In a robot's hollow forearm drive, the wrist motors' leads run through a shaft that spins fast. This part keeps the leads off it.

Distances are in mm from the mouth of the part's seat in the forearm.
- Seat: bore 60, 20 deep, forward of the mouth. The part turns with the forearm, ±150°.
- Round it: spinning bores of 56 from 2 to 134 behind the mouth, up to 2,450 rpm. They must never touch the part.
- On the axis inside: a tube, 42 outside, that turns with the part. Two flat cables, 16 x 1.5 each, lie one on the other on this tube.
- With the tube drawn out, the leads' plugs must pass, so the way through should be as wide as possible.
- A bush, made to suit, plugs the rear end.
- The leads may pull sideways with 10 N at that end.
- Make 1,500 a year.

The space is a ring between a 42 tube and a 56 bore, so every tenth of wall comes off the leads' room. I take a 55 outside diameter, which leaves 0.5 mm to the spinning bore, and a 1 mm wall. The 53 bore then clears the cables: their outer corners lie √(8² + 24²) = 25.3 mm from the axis, against 26.5.

A wall this thin is only useful if the sleeve stays straight. It is held at one end and stands 137 mm out of its seat, 3 mm past the end of the spinning bore. With 10 N at the tip an aluminium tube of this size bends about 0.002 mm, so a second support isn't needed.

The front end has a 60.07 collar, pressed into the seat over almost all of its 20 mm, which keeps the sleeve in line. It is bored and turned from 6061 tube in the lathe, with no other operation.

Sharp ends of the bore could cut the leads when these are drawn through. So the front edge has a radius of 0.5 and the rear one 0.3, as the wall is thin there: the chamfer outside leaves a face 0.7 wide, and the radius leaves 0.4 of it. The lathe does both.

CAD program (CadQuery, mm):

```python
"""J4 lead sleeve, drawn along z with its front end up; the mouth of its seat is at z = 221."""

import cadquery as cq

BAND_X = 196
BAND_THICK = 16
FOREARM_X = BAND_X + BAND_THICK
J4_SLEEVE_SEAT = (FOREARM_X + 9, 60, 20)  # mouth, diameter, depth


J4_BORE = 56
J4_SLEEVE_BACK = 84
J4_SLEEVE_BORE = 53
SLEEVE_FIT = 0.07
J4_SLEEVE_MOUTHS = (0.3, 0.5)  # radii of the bore's rear and front edge, over which the leads are drawn


def collared_tube(bore, outside, back, seat, fit):
    """The half section of a tube whose front end sits in a seat of the forearm."""
    start, d, depth = seat
    return [(bore, back), (outside - 0.6, back), (outside, back + 0.3), (outside, start), (d + fit, start), (d + fit, start + depth - 0.5), (d - 1, start + depth), (bore, start + depth)]


J4_SLEEVE_PROFILE = collared_tube(J4_SLEEVE_BORE, J4_BORE - 1, J4_SLEEVE_BACK, J4_SLEEVE_SEAT, SLEEVE_FIT)


def make_j4_lead_sleeve():
    sleeve = (
        cq.Workplane("XZ")
        .polyline([(d / 2, h) for d, h in J4_SLEEVE_PROFILE])
        .close()
        .revolve(360, (0, 0, 0), (0, 1, 0))
    )
    for end, radius in zip(("<Z", ">Z"), J4_SLEEVE_MOUTHS):
        sleeve = sleeve.faces(end).edges(cq.selectors.RadiusNthSelector(0)).fillet(radius)
    return sleeve


result = make_j4_lead_sleeve()
```
